- Stiffens the front edge of a scrubber's brush deck and gives it a lip over the brush.
- Datum: the brush's axis and the deck's underside; angles from straight ahead.
- The deck is a 5 mm steel plate, round over each brush with a radius of 174 mm. It carries a 5.9 kg gearmotor in its middle.
- A side guard takes over from 25° outboard. The bridge to the other brush begins 57° inboard.
- The brush below turns at 270 rpm. Its body has a radius of 150 mm, and its top is 36 mm under the deck.
- Wet with detergent all its life.
- Two brushes per machine, 600 pieces a year.

A plate stiffens most from a rib set on edge. This one is a strip of S235, 3 mm thick and 22 mm high, rolled to the deck's curve and welded under it. On its own it is as stiff in bending as a 255 mm wide strip of the 5 mm deck (3 x 22³ against 255 x 5³).

The outer radius is 170 mm, which leaves a 4 mm ledge inside the plate's edge for the weld. The lower edge ends 14 mm above the top of the brush, so the two cannot touch.

The strip covers 76°. That fills the open front from the side guard's end to just short of the bridge. It has no holes or bends other than the one radius, and it is symmetrical, so the same piece fits either brush. Powder coating after welding protects it with the deck.

The part in CadQuery (millimetres):

```python
"""Deck rim, about the brush's axis. z = 0 is its mid-height, 11 below the deck's underside; +x is the middle of its arc, which stands 13 degrees inboard of straight ahead."""

import math
import cadquery as cq


def sin(a): return math.sin(math.radians(a))


def cos(a): return math.cos(math.radians(a))


SHEET_T = 3
DECK_R = 174


def arc_band(plane, centre, r0, r1, a0, a1):
    """A closed outline between two radii about (centre, 0), from one angle to another."""
    at = lambda r, a: (centre + r * cos(a), r * sin(a))
    mid = (a0 + a1) / 2
    return (
        cq.Workplane(plane)
        .moveTo(*at(r1, a0))
        .threePointArc(at(r1, mid), at(r1, a1))
        .lineTo(*at(r0, a1))
        .threePointArc(at(r0, mid), at(r0, a0))
        .close()
    )


rim = arc_band("XY", 0, DECK_R - 4 - SHEET_T, DECK_R - 4, -38, 38).extrude(11, both=True)

result = rim
```
